Each corner of a robot's round-cornered base gets a red marker, so that people notice the edge near the floor. The marker fills a notch in the white plastic cover.

The notch is 86 mm wide and 15.1 mm high, and opens at the cover's lower edge. The cover is 3.5 mm thick; its outer face there has a radius of 144 mm and is within 2° of upright. A steel plate's edge lies about 7.7 mm behind that outer face and must not be touched.

The marker is pushed in from below and bonded. It sees disinfectant, and now and then a shoe. Colour must not wear off. 1,200 a year are needed.

Colour that cannot wear off means coloured material, so the marker is solid red acrylic. Because the wall is almost upright here, a piece with straight vertical faces follows it well. It can therefore be laser cut from 15 mm sheet, whose thickness becomes the marker's height, and needs no mould. Laser cutting leaves stress in the cut faces, the front among them, and a disinfectant with alcohol would craze them. So the markers are annealed after cutting, at 80 °C for about five hours, and cooled slowly before they are bonded.

In plan it is a curved bar 84.3 mm wide, which leaves 0.8 mm at each end of the notch. The front face has a radius 1.5 mm larger than the cover's and stands proud, so the marker shows from the side as well. The back lies 6 mm behind the cover's face: it passes right through the 3.5 mm wall, gives the glue some depth, and still clears the steel plate.

CAD program (build123d, mm):

```python
"""Reflector."""

import math
from build123d import *

BASE_R = 248
BASE_SHOULDER = 233
FOOT_HALF, FOOT_Z = 229, 62
FOOT_SQUARE, SIDE_ARC = 390, 12  # side radius less corner radius; half the angle of a side arc
REFLECTOR_SPAN = 34
REFLECTOR_H = 15
REFLECTOR_OUT = 1.5
REFLECTOR_IN = 6


def sin(degrees):
    return math.sin(math.radians(degrees))


def cos(degrees):
    return math.cos(math.radians(degrees))


def corner_of(half, square):
    """Centre (on the diagonal) and radius of a corner arc of the base's plan."""
    return square * sin(SIDE_ARC), half - square * (1 - cos(SIDE_ARC) + sin(SIDE_ARC))


def base_at(z, out=0):
    """Half width and squareness of the base at a height."""
    up = (z - FOOT_Z) / (BASE_SHOULDER - FOOT_Z)
    return FOOT_HALF + (BASE_R - FOOT_HALF) * up + out, FOOT_SQUARE * (1 - up)


REFLECTOR_CORNER, REFLECTOR_R = corner_of(*base_at(FOOT_Z + REFLECTOR_H / 2))


def reflector_outline(radial=0, ends=0):
    with BuildSketch() as sketch:
        Circle(REFLECTOR_R + REFLECTOR_OUT + radial)
        Circle(REFLECTOR_R - REFLECTOR_IN - radial, mode=Mode.SUBTRACT)
        Rectangle(2 * (REFLECTOR_R * sin(REFLECTOR_SPAN / 2) + ends), BASE_R, align=(Align.CENTER, Align.MAX), mode=Mode.INTERSECT)
    return sketch.sketch


with BuildPart() as reflector:
    extrude(reflector_outline(), amount=REFLECTOR_H)

result = reflector.part
```
